This housing holds a bench spectrophotometer's wavelength-selecting optics in fixed relation and keeps room light out; 2,000 a year. From the point where its inner beams cross (x right, y rear, z up, mm), 18 mm square slit plates stand at (0,67) and (-67,0), and mirror faces at (0,-30) and (30,0) look along bearings 104.15° and 165.85°, their sprung mounts backed 14 behind; flanged bushes 12 across carry shafts at (-35,35) and (-10,32), seated at z -33 and -18, and at (-66,58.6), seated at z -39 and 15. It also meets an M14 lens tube shouldered at x -73.5 on the exit beam, a 4 mm stop pin at (-28,68), anchors at (-61.5,8.5) and (30.8,16.4), z -35.1, for springs pulling up to about 5 N, a lamp switch at (-36.6,-0.9) on bearing 32.5° below z -46.3, a flat cover at z 15, and base pillars at (-56,-12), (28,-8) and (24,44), topped at z -33.

Many seats must keep their places relative to one another, so they belong in one piece. At 2,000 a year a die casting in A380 suits it: the tool forms walls, legs and bosses, and machining is left for the faces that matter.

The box is an open tray 35 mm high with a 3 mm floor. Its walls are 3.9 mm thick at beam height and drafted 1° outside and 1.5° inside. The rim, optical seats and three shaft bores are cut in one set-up, so re-clamping can't shift them against each other.

- Tapered cores leave metal all round for boring to 12 mm.
- Each slit has a ledge 9 mm below the beam, which sets an 18 mm plate's height without a gauge.
- Flat pads are milled square to each mirror's axis, because the cast wall is drafted.
- A tower under the floor puts the third shaft's bush seats 54 mm apart, which steadies it.
- Bosses underneath carry the spring anchors and the switch.

The model, in build123d:

```python
"""Optical box, drawn in the whole instrument's coordinates: its inner beams cross at (100, -92, 95)."""

import math
from build123d import *

LOW = (Align.CENTER, Align.CENTER, Align.MIN)
UP, DOWN, LEFT, RIGHT, FRONT, REAR = (0, 0, 1), (0, 0, -1), (-1, 0, 0), (1, 0, 0), (0, -1, 0), (0, 1, 0)


def sin(angle):
    return math.sin(math.radians(angle))


def cos(angle):
    return math.cos(math.radians(angle))


def tan(angle):
    return math.tan(math.radians(angle))


def polar(radius, angle):
    return Vector(radius * cos(angle), radius * sin(angle))


def bearing(line):
    return math.degrees(math.atan2(line.Y, line.X))


def lifted(point, z):
    return Vector(point).add((0, 0, z))


def facing(point, way):
    return Location(Plane(point, z_dir=way))


def turned(point, z, angle=0):
    return Location(lifted(point, z), (0, 0, angle))


WALL = 3
KNOB_AT = Vector(89, -68)
WINDOW_AT = Vector(34, KNOB_AT.Y)
PLATE = 2
BEAM_Y = -92
BEAM_Z = 95
GROOVE = 1e6 / 1200
SHORTEST = 190
SET_TO = 550
SLIT_PLATE = 18
CROSS, MIRROR_OUT, SLIT_OUT, GRATING_OUT = Vector(100, BEAM_Y), 30, 67, 35
GRATING_AT = CROSS + (-GRATING_OUT, GRATING_OUT)
OFF_AXIS = math.degrees(math.atan(GRATING_OUT / (GRATING_OUT + MIRROR_OUT))) / 2
HALF_ANGLE = 45 - 2 * OFF_AXIS
MIRROR_T = 4
MOUNT_T = 5
MOUNT_GAP = 5
MIRRORS = [Plane(lifted(CROSS + at + polar(-MIRROR_T, way), BEAM_Z), UP, polar(1, way))
           for at, way in (((0, -MIRROR_OUT), 90 + OFF_AXIS), ((MIRROR_OUT, 0), 180 - OFF_AXIS))]
MOUNT_SCREWS = [polar(9, 120 * k) for k in range(3)]
ENTRANCE, EXIT = CROSS + (0, SLIT_OUT), CROSS + (-SLIT_OUT, 0)
SLITS, LEDGE_Z = [Plane(lifted(p, BEAM_Z), UP, way) for p, way in ((ENTRANCE, FRONT), (EXIT, RIGHT))], BEAM_Z - SLIT_PLATE / 2
BOX_Z, BOX_TOP, BOX_WALL, BOX_DRAFT, LEG_Z, SEAT_Z, TOWER_Z, PAD_Z = 75, 110, 3.9, (1, 1.5), 62, 77, 56, 81
MIRROR_WALLS = [lifted(m.from_local_coords((0, y, 0.7 - MOUNT_T - MOUNT_GAP)), -BEAM_Z) for m in MIRRORS for y in (-22, 22)]
BOX_CORNERS = [Vector(EXIT.X + 10, ENTRANCE.Y), Vector(EXIT.X, ENTRANCE.Y - 12), EXIT + (0, -20), *MIRROR_WALLS, ENTRANCE + (20, 0)]
LEGS = [Vector(44, -104), Vector(128, -100), Vector(124, -48)]
COVER_SCREWS = [Vector(32, -112), Vector(126, -132), Vector(151, -74), Vector(121, -24)]
TUBE_THREAD = 14
TUBE_SEAT = EXIT - (6.5, 0)
MODULE = 1
PINION_TEETH = 22
WHEEL_TEETH = 108
CENTRES = MODULE * (PINION_TEETH + WHEEL_TEETH) / 2
DIAL_AT = Vector(WINDOW_AT.X, KNOB_AT.Y + math.sqrt(CENTRES**2 - (KNOB_AT.X - WINDOW_AT.X) ** 2))
FLANGE_T = 2
FLOAT = 0.1
LEVER_Z = LEG_Z - FLANGE_T - FLOAT - PLATE
STEP_CAM_Z = 44
LEVER_START = 24
PIN_D = 3
TAIL_L = 17
LEVER_TAIL = 110
FRAME_AT = Vector(90, -60)
FRAME_FOLLOWER = polar(28, 113)
FRAME_STEP = 7.5
FRAME_TAIL = -70
BANDS = (305, 380, 680)
LOBE = 3.6
SWITCH_ANGLE = -57.5
SWITCH_PRESSED = 13.55  # from the lobe to the screws of the subminiature roller switch, which trips at 13.7 to 15.3
STOP_BORE = 3.98
STOP_AT = Vector(72, -24)
SPRING_WIRE = 0.5
SPRING_L = 26
LUG_L = 7


def grating_angle(nm):
    """From zero order: wavelength = 2 d cos(a) sin(angle)."""
    return math.degrees(math.asin(nm / (2 * GROOVE * cos(HALF_ANGLE))))


def lever_angle(nm):
    return bearing(DIAL_AT - GRATING_AT) + LEVER_START + grating_angle(nm) - grating_angle(SHORTEST)


def frame_angle(band):
    return FRAME_STEP * (band - 1.5)


def frame_pin(band):
    """The filter frame's follower, from the dial's axis."""
    return FRAME_AT + FRAME_FOLLOWER.rotate(Axis.Z, frame_angle(band)) - DIAL_AT


BAND = sum(SET_TO > nm for nm in BANDS)
LOBE_R = frame_pin(0).length - PIN_D / 2 + LOBE
SWITCH = turned(DIAL_AT + polar(LOBE_R + SWITCH_PRESSED, SWITCH_ANGLE), STEP_CAM_Z - 1.7, SWITCH_ANGLE + 90) * Pos(-7.2, 0)
SWITCH_SCREWS, SWITCH_Z = [lifted((SWITCH * Pos(x, 0)).position, -SWITCH.position.Z) for x in (-4.75, 4.75)], SWITCH.position.Z + 6.4
SPRINGS = [(pivot + polar(TAIL_L, tail) + polar(SPRING_WIRE, pull), polar(1, pull))
           for pivot, tail, pull in ((GRATING_AT, lever_angle(SET_TO) + LEVER_TAIL, 198), (FRAME_AT, frame_angle(BAND) + FRAME_TAIL, 0))]
ANCHORS = [hook + way * (SPRING_L + SPRING_WIRE + LUG_L) for hook, way in SPRINGS]


def block(centre, z, size, height, radius=0, draft=0):
    """A prism from z, upward or downward, that narrows by its draft."""
    with BuildPart() as prism:
        with BuildSketch(Plane.XY.offset(z)), Locations(centre):
            RectangleRounded(*size[:2], radius) if radius else Rectangle(*size[:2])
        extrude(amount=height, taper=draft)
    return prism.part


def boss(centre, z, tip, d, draft=1.5):
    """A drafted boss from z to its tip, which is d across."""
    root = d + 2 * abs(tip - z) * tan(draft)
    return Solid.make_cone(root / 2, d / 2, abs(tip - z), Plane(lifted(centre, z), z_dir=(0, 0, tip - z)))


def bore(place, d, depth):
    """A hole below a place, with its drill's point."""
    with BuildPart() as hole:
        with BuildSketch(Plane.XZ):
            Polygon((0, 0), (0, -depth - 0.3 * d), (d / 2, -depth), (d / 2, 0), align=None)
        revolve(axis=Axis.Z)
    return place * hole.part


def box_outline(out):
    with BuildSketch() as outline:
        Polygon(*BOX_CORNERS, align=None)
        fillet(outline.vertices(), 4)
        offset(amount=out)
    return outline.sketch


def box_cores():
    """Tapered pins from above, then from below, where the bushes are bored."""
    return [boss(p, z, BOX_Z, 8.6, 2) for z in (BOX_TOP + 1, TOWER_Z - 1) for p in (GRATING_AT, FRAME_AT, DIAL_AT)]


def box_casting(stock=0):
    with BuildPart() as box:
        with BuildSketch(Plane.XY.offset(BOX_Z)):
            add(box_outline(BOX_WALL + (BEAM_Z - BOX_Z) * tan(BOX_DRAFT[0])))
        extrude(amount=BOX_TOP + stock - BOX_Z, taper=BOX_DRAFT[0])
        with BuildSketch(Plane.XY.offset(BOX_TOP + 1)):
            add(box_outline((BOX_TOP + 1 - BEAM_Z) * tan(BOX_DRAFT[1])))
        extrude(amount=BOX_Z + WALL - BOX_TOP - 1, taper=BOX_DRAFT[1], mode=Mode.SUBTRACT)
        fillet(box.faces().filter_by(Plane.XY).sort_by(Axis.Z)[1].edges(), 1)
        for p, size in ((TUBE_SEAT + (2, 0), (6, 22)), (EXIT, (2, 26)), (ENTRANCE, (26, 2))):  # pads for the lens tube and the slits
            add(block(p, BOX_Z, size, BOX_TOP + stock - BOX_Z, draft=1))
        add([boss(p, BOX_Z, BOX_TOP + stock, d, 1) for p, d in [(DIAL_AT, 18), (STOP_AT, 7)] + [(p, 6) for p in COVER_SCREWS]])
        add([boss(p, BOX_Z, z - stock, d) for points, z, d in (([GRATING_AT, FRAME_AT], LEG_Z, 18), (LEGS, LEG_Z, 9), (ANCHORS, LEVER_Z + PLATE, 7)) for p in points])
        add(boss(DIAL_AT, BOX_Z, TOWER_Z - stock, 18.2))
        add(SWITCH * Pos(0, 0, -SWITCH.position.Z) * block((0, 0), BOX_Z, (16.5, 6.6), SWITCH_Z - stock - BOX_Z, 3, 1))
        add(box_cores(), mode=Mode.SUBTRACT)
    return box.part


with BuildPart() as box:
    add(box_casting())
    with Locations(GRATING_AT, FRAME_AT, DIAL_AT):
        Hole(6)
    with Locations(lifted(GRATING_AT, SEAT_Z), lifted(FRAME_AT, SEAT_Z)):
        Cylinder(9, 2, align=LOW, mode=Mode.SUBTRACT)
    for m in MIRRORS:  # upright pads for the mirrors' springs
        add(turned(m.origin + m.z_dir * (4 - MOUNT_T - MOUNT_GAP), PAD_Z - BEAM_Z, bearing(m.z_dir)) * block((0, 0), 0, (8, 30), 30, 3), mode=Mode.SUBTRACT)
    for slit in SLITS:  # each slit stands on the ledge of an upright seat
        add(turned(slit.origin + slit.z_dir * 4, LEDGE_Z - BEAM_Z, bearing(slit.z_dir)) * block((0, 0), 0, (8, SLIT_PLATE + 6), 30, 3), mode=Mode.SUBTRACT)
    add(block(TUBE_SEAT - (2, 0), LEDGE_Z, (4, 24), 30), mode=Mode.SUBTRACT)
    holes = [(turned(p, BOX_TOP), 3, 9) for p in COVER_SCREWS] + [(turned(STOP_AT, BOX_TOP), STOP_BORE, 11)]
    holes += [(facing(lifted(p, LEG_Z), DOWN), 4, 11) for p in LEGS] + [(facing(lifted(p, SWITCH_Z), DOWN), 2, 8) for p in SWITCH_SCREWS]
    holes += [(facing(lifted(p, LEVER_Z + PLATE), DOWN), 3, 9) for p in ANCHORS]
    holes += [(m.location * Pos(lifted(p, -MOUNT_T - 3)), 3.2, 8) for m in MIRRORS for p in MOUNT_SCREWS]
    holes += [(facing(lifted(ENTRANCE + (0, 5), BEAM_Z), REAR), 6, 7), (facing(lifted(EXIT - (8, 0), BEAM_Z), LEFT), TUBE_THREAD, 10)]
    add([bore(*hole) for hole in holes], mode=Mode.SUBTRACT)

result = box.part
```
